The foot of a palletizing robot's turning axis. Datum: that axis; left and rear.

- Below: a riser plate 290 mm square with an opening of 170. Four M16 at ±118, two 12 mm dowels at ±125 left and right.
- Above: the reducer's fixed carrier, 170 across: nine M12 from below on a circle of 140, from 30° behind left; a pin of 8 on that circle at 10°; a grease outlet 76 to the rear, reached with the robot standing.
- Cable tube: comes up through the middle, 54 across, sealed by an O-ring; four M5 on a circle of 67, from below.
- End stop: a foot 130 x 30, its middle 143 to the rear; four M12 at 28 and 52 either side.
- A gauge pin of 5 enters the left edge, 20 ahead of the axis.
- Loads: 1,500 N m of turning, 2,450 N m of tilt; at the stop 10.5 kN from the drive, and 70 kN in a crash at full speed and reach.
- 160 a year.

Everything here has to be true to one axis, so the plate is machined: plasma-cut from thicker S235, faced on both sides, then pilot, bore and upright holes made in one set-up.

The carrier sits in a pilot 170 across and 3 deep. The bore of 54 opens below in a cone, 3 mm long at 20°, which eases the tube's O-ring in.

The outline follows the riser plate, 290 square. The stop's foot reaches 158 to the rear and would overhang, so a lug 140 wide carries the plate out to 160.

I finish it 25 thick. The stop's M12 screws then have 22 mm of thread. There is also height for a cross-drilled channel from the rear edge to the grease outlet, closed by an M8 plug.

Tilt gives the M16 bolts an easy life: with the arm over a corner, 2,450 N m over 334 mm is 7.3 kN on one. A crash into the stop is harder: 70 kN at 143 mm turns the plate with 10,000 N m. With 80 kN of preload each and a friction of 0.15, the four bolts, 167 mm from the axis, hold 8,000 of it; the two dowels take the rest at 8 kN each, or 71 MPa of shear.

CAD program (FreeCAD, mm):

```python
"""Base plate."""

import math
import FreeCAD as App
import Part
from FreeCAD import Vector


def polar(radius, angle, origin=(0, 0)):
    return origin[0] + radius * math.cos(math.radians(angle)), origin[1] + radius * math.sin(math.radians(angle))


def circle(diameter, count, start=0):
    return [polar(diameter / 2, start + 360 * k / count) for k in range(count)]


def corners(x, y):
    return [(x, y), (-x, y), (-x, -y), (x, -y)]


CORE = {3: 2.5, 4: 3.3, 5: 4.2, 6: 5.0, 8: 6.8, 10: 8.5, 12: 10.2, 16: 14.0}
CLEAR = {3: 3.4, 4: 4.5, 5: 5.5, 6: 6.6, 8: 9.0, 10: 11.0, 12: 13.5, 16: 17.5}
LEAD_IN = 0.5
GREASE_PLUG = (8, 8)
GREASE_WAY = 6  # across; the reducer's old grease leaves through its carrier and this plate
ZERO_GAUGE = (5, 8, 45)
RING_LEAD_IN = (3, 20)  # where an O-ring enters a bore: long, degrees
BASE, BASE_T, BASE_R, BASE_LUG = 290, 25, 20, (140, 160)  # the lug carries the stop: wide, from the axis
BASE_BOLTS, BASE_DOWELS = corners(118, 118), [(-125, 0), (125, 0)]
J1_CARRIER_D, J1_PILOT, J1_CARRIER_SCREWS = 170, 3, circle(140, 9, 30)
J1_CARRIER_DOWEL_ANGLE = 10
J1_CARRIER_DOWEL = polar(70, J1_CARRIER_DOWEL_ANGLE)
J1_BORE = 54
TUBE_SCREWS = circle(67, 4, 45)
STOP_RADIUS = 143
STOP_HOLES = (-52, -28, 28, 52)
WAIST_DRAIN = (0, 76, -14)
J1_ZERO = (-20, 22, 153)
FLIP = App.Placement(Vector(0, 0, 0), App.Rotation(Vector(1, 0, 0), 180))


def rod(d, z0, z1):
    return Part.makeCylinder(d / 2, abs(z1 - z0), Vector(0, 0, min(z0, z1)))


def blind(d, depth, point=140):
    tip = d / 2 / math.tan(math.radians(point / 2))
    return rod(d, -depth, 0).fuse(Part.makeCone(0, d / 2, tip, Vector(0, 0, -depth - tip)))


def seat(d, depth, lead_in=LEAD_IN):
    """A bore from z = 0 down, with its lead-in."""
    mouth = Part.makeCone(d / 2, d / 2 + lead_in, lead_in, Vector(0, 0, -lead_in))
    return rod(d, -depth, -lead_in).fuse(mouth)


def ring_lead_in(d):
    """The cone that eases an O-ring into a bore, from z = 0 down."""
    long, angle = RING_LEAD_IN
    return Part.makeCone(d / 2, d / 2 + long * math.tan(math.radians(angle)), long, Vector(0, 0, -long))


def on(frame, points=((0, 0),), z=0):
    """Places at points of a frame's XY plane, lifted by z."""
    return [frame * App.Placement(Vector(x, y, z), App.Rotation()) for x, y in points]


def cut(shape, tool, points=((0, 0),), z=0, frame=App.Placement()):
    for place in on(frame, points, z):
        shape = shape.cut(tool.transformed(place.toMatrix()))
    return shape


STOP_SCREWS = [(x, STOP_RADIUS) for x in STOP_HOLES]


def grease_port(shape, mouth, long):
    shape = cut(shape, rod(GREASE_PLUG[0], -12, 1), frame=mouth)
    return cut(shape, blind(CORE[GREASE_PLUG[0]], long, 118), frame=mouth)


BASE_DRAIN = (
    App.Placement(Vector(0, BASE_LUG[1], WAIST_DRAIN[2]), App.Rotation(Vector(1, 0, 0), -90)),
    BASE_LUG[1] - WAIST_DRAIN[1] + GREASE_WAY,
)
# for the gauge pin that finds the turning axis's zero
BASE_ZERO = App.Placement(Vector(BASE / 2, J1_ZERO[0], -BASE_T / 2), App.Rotation(Vector(0, 1, 0), 90))


def upright(shape):
    """The plate's vertical edges, which have their middle at half its thickness."""
    return [e for e in shape.Edges if abs(e.CenterOfMass.z + BASE_T / 2) < 0.01]


part = Part.makeBox(BASE, BASE, BASE_T, Vector(-BASE / 2, -BASE / 2, -BASE_T))
part = part.makeFillet(BASE_R, upright(part))
lug = Part.makeBox(BASE_LUG[0], BASE_LUG[1], BASE_T, Vector(-BASE_LUG[0] / 2, 0, -BASE_T))
part = part.fuse(lug).removeSplitter()
part = part.makeFillet(5, [e for e in upright(part) if abs(abs(e.CenterOfMass.x) - BASE_LUG[0] / 2) < 1])

part = cut(part, seat(J1_CARRIER_D, J1_PILOT))
part = cut(part, seat(J1_BORE, BASE_T), z=-J1_PILOT)
part = cut(part, ring_lead_in(J1_BORE), z=BASE_T, frame=FLIP)
for d, points in (
    (CLEAR[16], BASE_BOLTS),
    (12, BASE_DOWELS + STOP_SCREWS),
    (CLEAR[12], J1_CARRIER_SCREWS),
    (8, [J1_CARRIER_DOWEL]),
    (5, TUBE_SCREWS),
):
    part = cut(part, rod(d, -BASE_T, 0), points)
part = cut(part, blind(GREASE_WAY, 15), [WAIST_DRAIN[:2]], -J1_PILOT)
part = grease_port(part, *BASE_DRAIN)
part = cut(part, blind(*ZERO_GAUGE[:2]), frame=BASE_ZERO)

result = part.removeSplitter()
Part.show(result)
```
